Design the gear on the motor shaft of a small walking toy. It drives the first wheel of the gearbox.

- Shaft: steel, 2.0 mm, knurled. Take its end as the datum, and measure toward the motor.
- Wheel: 36 teeth, module 0.5, 20°, profile shift -0.25, from 2.6 to 5.1 mm. Shaft centres are 11.1 mm apart.
- Reduction: 4.5 to 1.
- Motor boss: begins at 10.2 mm.
- From 0.6 to 2.1 mm the shaft lies in a 6.2 mm hole in the gearbox wall, and the gear must turn freely there.
- Speed 4,700 rpm. Torque 0.8 mN m running, and up to 1.9 mN m when a leg is held.
- Light silicone grease; it should run quietly.
- The assembler has no gauge for its position on the shaft.
- 100,000 a year.

A 36-tooth wheel at 4.5 to 1 calls for 8 teeth. With so few, the roots are thin, so I shift the profile by +0.25, which matches the wheel's -0.25. The tips are then 5.25 mm across and pass the 6.2 mm hole.

The load is small: 1.9 / 2.0 = about 1 N at the pitch circle. Moulded acetal carries that, runs quietly against the wheel and needs little grease.

The bore is 1.94 mm, a 0.06 mm press on the knurled shaft. About 0.5 mm of acetal is left between bore and tooth root.

The bore is blind, with a 1 mm floor. The assembler presses until the shaft bottoms, and the gear is in place without a gauge. The teeth run from 1 mm beyond the shaft's end to 6.1 mm along it, so they overlap the wheel by 1 mm on the motor side and more on the other. A 0.3 mm lead-in starts the shaft straight. The closed end is also where the mould feeds it, away from the mesh.

The part in CadQuery (millimetres):

```python
"""Motor pinion. It is pressed on until the motor's shaft bottoms in it, at Z = 0."""

import math
import cadquery as cq

PRESS = 0.06
SHAFT_D = 2.0
LEAD = 0.3  # lead-in chamfer
MODULE = 0.5
SHIFT = 0.25
BACKLASH = 0.06
WHEEL_ADDENDUM = 1.2  # in modules, for a wheel with negative shift; this pinion has 1
MOTOR_TEETH = 8
WHEEL_W = 2.5
FIRST_X = -7.2
COVER_T = 2
MOTOR_SHAFT_L = 11.8
PINION_X = COVER_T - MOTOR_SHAFT_L
PINION_FLOOR = 1


def teeth(count, shift, z0, z1, phase=0):
    """An involute spur wheel of 20 degrees, with a tooth on X."""
    angle, pitch = math.radians(20), MODULE * count / 2
    base = pitch * math.cos(angle)
    tip = pitch + MODULE * ((WHEEL_ADDENDUM if shift < 0 else 1) + shift)
    root = pitch - MODULE * (1.25 - shift)
    start = max(base, root)
    middle = (start + tip) / 2

    def spot(r, k, side):
        roll = math.acos(base / max(r, base))
        half = (math.pi / 2 + 2 * shift * math.tan(angle) - BACKLASH / 2 / MODULE) / count + math.tan(angle) - angle - math.tan(roll) + roll
        turn = math.radians(phase) + 2 * math.pi * k / count + side * half
        return r * math.cos(turn), r * math.sin(turn)

    profile = cq.Workplane("XY", origin=(0, 0, z0)).moveTo(*spot(root, 0, -1))
    for k in range(count):
        if k > 0:
            profile = profile.lineTo(*spot(root, k, -1))
        if start > root:
            profile = profile.lineTo(*spot(start, k, -1))
        profile = (
            profile.threePointArc(spot(middle, k, -1), spot(tip, k, -1))
            .lineTo(*spot(tip, k, 1))
            .threePointArc(spot(middle, k, 1), spot(start, k, 1))
        )
        if start > root:
            profile = profile.lineTo(*spot(root, k, 1))
    return profile.close().extrude(z1 - z0)


top = FIRST_X + WHEEL_W + 1 - PINION_X
bore_r = (SHAFT_D - PRESS) / 2

bore = (
    cq.Workplane("XZ")
    .polyline([(0, 0), (bore_r, 0), (bore_r, top - LEAD), (bore_r + LEAD, top), (0, top)])
    .close()
    .revolve(360, (0, 0, 0), (0, 1, 0))
)

result = teeth(MOTOR_TEETH, SHIFT, -PINION_FLOOR, top, 180 / MOTOR_TEETH).cut(bore)
```
